- In a ball guide's end cap, two rows of 4 mm balls make a half turn, one above the other. The cap forms the outside of both turns; this part forms the inside.
- Datum: the upright axis about which the balls turn, lying in the body's flat end face.
- Turn centres lie 3.83 mm above and below the middle. The balls' path has a 4 mm radius and needs 4.4 mm of clear width. Toward the return side, the upper path rises and the lower one drops by 12 degrees.
- The part is trapped between cap and body, in a space that can be up to 14 mm long and reach up to 3 mm from the axis.
- Grease arrives at its upper end and must reach both turns.
- Balls press outward, away from it. Service is at up to 80 °C.
- An assembler must not be able to seat it the wrong way round.
- Quantity: 400,000 a year.

Since the balls press on the cap, this piece only steers them, and injection-moulded acetal is enough.

It is a half cylinder of 2.6 mm radius, 13 mm long, with its flat against the body. Two ring-shaped grooves give the balls their 4.4 mm way and come within 1.8 mm of the axis. The mouths toward the return bores are flared, so a ball doesn't catch on a step.

A half-round groove of 1 mm radius runs the length of the flat; the body's end closes it into a grease duct. One 0.8 mm hole leads from it to each turn.

A notch 2 mm wide in the flank toward the return bores takes a rib in the cap, which keeps a reversed guide from seating. The opposite flank is flattened by 0.5 mm, which gives the gate's vestige room. The mould parts at the flat, and nothing undercuts the pull.

The part in CadQuery (millimetres):

```python
"""Return guide."""

from math import radians, sin, sqrt
import cadquery as cq

WAY_D = 4.4  # the balls' way through turns and return bores
ROW_DZ = 3
TURN_R, TURN_TILT = 4, 12  # the circuits splay outward, to leave room for a screw between them
TURN_DZ = ROW_DZ + TURN_R * sin(radians(TURN_TILT))
MOUTH = 0.25  # flare of the balls' way toward the return bores, a side
LEAD_IN = WAY_D / 2 + MOUTH  # radius of the mouths of the balls' way
GUIDE_R, GUIDE_L = 2.6, 13
GUIDE_GROOVE, GUIDE_HOLE = 2, 0.8  # the small holes share the grease between the two turns
GUIDE_FLAT = 0.5  # off the flank toward the rail: room in the seat for the gate's vestige
KEY_W, KEY_Y = 2, 1.8  # a notch toward the return bores takes a rib of the cap: the guide seats one way only


def circuit(level):
    """The centre of a turn, which lies in the xy plane of this place with its raceway toward -y."""
    return cq.Location((0, 0, level * TURN_DZ), (1, 0, 0), level * TURN_TILT)


# A half cylinder with the flat, the groove and the notch for the key
flat_y = GUIDE_FLAT - GUIDE_R
guide = (
    cq.Workplane("XY", origin=(0, 0, -GUIDE_L / 2))
    .moveTo(0, flat_y)
    .lineTo(sqrt(GUIDE_R**2 - flat_y**2), flat_y)
    .threePointArc((GUIDE_R, 0), (0, GUIDE_R))
    .lineTo(0, GUIDE_GROOVE / 2)
    .threePointArc((GUIDE_GROOVE / 2, 0), (0, -GUIDE_GROOVE / 2))
    .close()
    .extrude(GUIDE_L)
    .cut(
        cq.Workplane("XY", origin=(0, KEY_Y + GUIDE_R / 2, 0))
        .box(2 * GUIDE_R, GUIDE_R, KEY_W)
    )
)

turn = cq.Solid.makeTorus(TURN_R, WAY_D / 2).rotate(
    cq.Vector(0, 0, 0), cq.Vector(0, 0, 1), 180
)
# lead-in from the return bore
lead_in = cq.Solid.makeCone(
    LEAD_IN, 0, LEAD_IN, pnt=cq.Vector(0, TURN_R, 0), dir=cq.Vector(1, 0, 0)
)
for level in (1, -1):
    place = circuit(level)
    guide = guide.cut(cq.Workplane(obj=turn.moved(place)))
    guide = guide.cut(cq.Workplane(obj=lead_in.moved(place)))

guide = guide.cut(
    cq.Workplane("YZ")
    .pushPoints([(0, -TURN_DZ), (0, TURN_DZ)])
    .circle(GUIDE_HOLE / 2)
    .extrude(2 * GUIDE_R)
)

result = guide
```
